Five pins in a 400 V plug need something behind them that takes the push of plugging in, 30 N per pin, and keeps the terminals apart. Annual need: 200,000.

Positions are in mm behind the contact floor. The pins stand at 72° on a 26.5 circle. Each has a 9 collar, its back at 4.5 and with an outward flat 3.6 from its centre, then an 8 barrel ending at 33.5. Terminal screws with 5.5 heads face outward at 28.5, and at 24.6 and 30.4 on the earth pin; a screwdriver must reach them.

The plug's front part offers seats ending at 4.7, a bore of 42.4, and a central boss 7.4 across at its root, ending at 14, with a pilot hole for one 3.5 × 12 screw. Stray strands must not bridge two poles.

Heat, live metal and a steady load point to flame-retardant PA6 with 30% glass, injection moulded. The pockets open to the rear and the central cup to the front, so a straight pull is enough.

A disc 2.5 mm thick rests on the seats and leaves the collars 0.2 mm of play. Its 8.2 mm holes pass the barrels and catch the collars' edges: 30 N on 8.8 mm² is 3.4 MPa.

A central cup fits over the boss and takes the screw's head on a 2.5 mm floor. Five ribs tie it to the pockets. With the disc they are 9.3 mm deep and 1.6 mm thick, so 30 N at 7.75 mm gives about 10 MPa.

Each barrel has its own pocket, with walls that draft thins from 1.6 to 1.0 mm, ending 1 mm beyond the barrel, which keeps loose strands from the next pole. A slot 6.8 mm wide faces outward for the 5.5 mm screw heads.

CAD program (FreeCAD, mm):

```python
"""Contact carrier. z = 0 is the front face of the contact floor, and the rear lies toward -z."""

from math import radians, tan

import FreeCAD as App
import Part
from FreeCAD import Vector

WALL = 2.5
DRAFT = 0.6
PLAY = 0.2
EDGE_R = 0.6
PIN_CIRCLE_R, POLES = 13.25, 5
COLLAR_T = 2
BARREL_D = 8
CARRIER_Z, CARRIER_R = -WALL - COLLAR_T - PLAY, 21
POCKET_WALL, POCKET_SLOT, POCKET_END = 1.6, 6.8, -34.5
BOSS_D = 7.4
BOSS_END = -14
SCREW_CLEAR = 3.9

AXIS = Vector(0, 0, 1)


def lean(length, angle=DRAFT):
    return abs(length) * tan(radians(angle))


def drafted_bar(x_min, x_max, width, z_top, z_end):
    """A bar along x, narrowing on all sides from z_top down to z_end."""
    wires = []
    for z in (z_top, z_end):
        inset = lean(z_top - z)
        x1, x2, y = x_min + inset, x_max - inset, width / 2 - inset
        wires.append(Part.makePolygon([Vector(x1, -y, z), Vector(x2, -y, z), Vector(x2, y, z),
                                       Vector(x1, y, z), Vector(x1, -y, z)]))
    return Part.makeLoft(wires, True, True)


def around(shape):
    """Copies of the shape, one for each pole."""
    return [shape.rotated(Vector(0, 0, 0), AXIS, i * 360 / POLES) for i in range(POLES)]


base_z, bore_r, cup_r = CARRIER_Z - WALL, BARREL_D / 2 + PLAY / 2, BOSS_D / 2 + PLAY
height, cup_z = base_z - POCKET_END, BOSS_END - WALL
slot, flare = POCKET_SLOT / 2, lean(height)

# Pocket at the first pole, open outwards
top = Vector(PIN_CIRCLE_R, 0, base_z)
pocket = Part.makeCone(bore_r + POCKET_WALL, bore_r + POCKET_WALL - flare, height, top, -AXIS)
pocket = pocket.fuse(drafted_bar(PIN_CIRCLE_R, CARRIER_R - 1, POCKET_SLOT + 2 * POCKET_WALL, base_z, POCKET_END))
pocket = pocket.cut(Part.makeCone(bore_r, bore_r + flare, height, top, -AXIS))
opening = Part.makePolygon([Vector(PIN_CIRCLE_R, y, z) for y, z in (
    (-slot, base_z), (slot, base_z), (slot + flare, POCKET_END), (-slot - flare, POCKET_END), (-slot, base_z))])
pocket = pocket.cut(Part.Face(opening).extrude(Vector(CARRIER_R, 0, 0))).removeSplitter()

# Plate and cup, as a half section (r, z) about the axis
points = [(cup_r, CARRIER_Z), (CARRIER_R, CARRIER_Z), (CARRIER_R, base_z), (cup_r + POCKET_WALL, base_z),
          (cup_r + POCKET_WALL - lean(cup_z), cup_z), (SCREW_CLEAR / 2, cup_z), (SCREW_CLEAR / 2, BOSS_END),
          (cup_r - lean(BOSS_END), BOSS_END)]
section = Part.makePolygon([Vector(r, 0, z) for r, z in points + points[:1]])
carrier = Part.Face(section).revolve(Vector(0, 0, 0), AXIS, 360)
# The outer edges of the cup, at its root and its end
cup_edges = [e for e in carrier.Edges
             if isinstance(e.Curve, Part.Circle) and abs(e.Curve.Radius - cup_r - POCKET_WALL) < POCKET_WALL / 2]
carrier = carrier.makeFillet(EDGE_R, cup_edges)

# Ribs from the cup to the pockets
rib = drafted_bar(PIN_CIRCLE_R / 3, PIN_CIRCLE_R * 2 / 3, POCKET_WALL, base_z, BOSS_END)
carrier = carrier.multiFuse(around(rib)).removeSplitter()

hole = Part.makeCylinder(bore_r, -POCKET_END, Vector(PIN_CIRCLE_R, 0, POCKET_END))
carrier = carrier.cut(around(hole))
carrier = carrier.multiFuse(around(pocket)).removeSplitter()

result = carrier
Part.show(result)
```
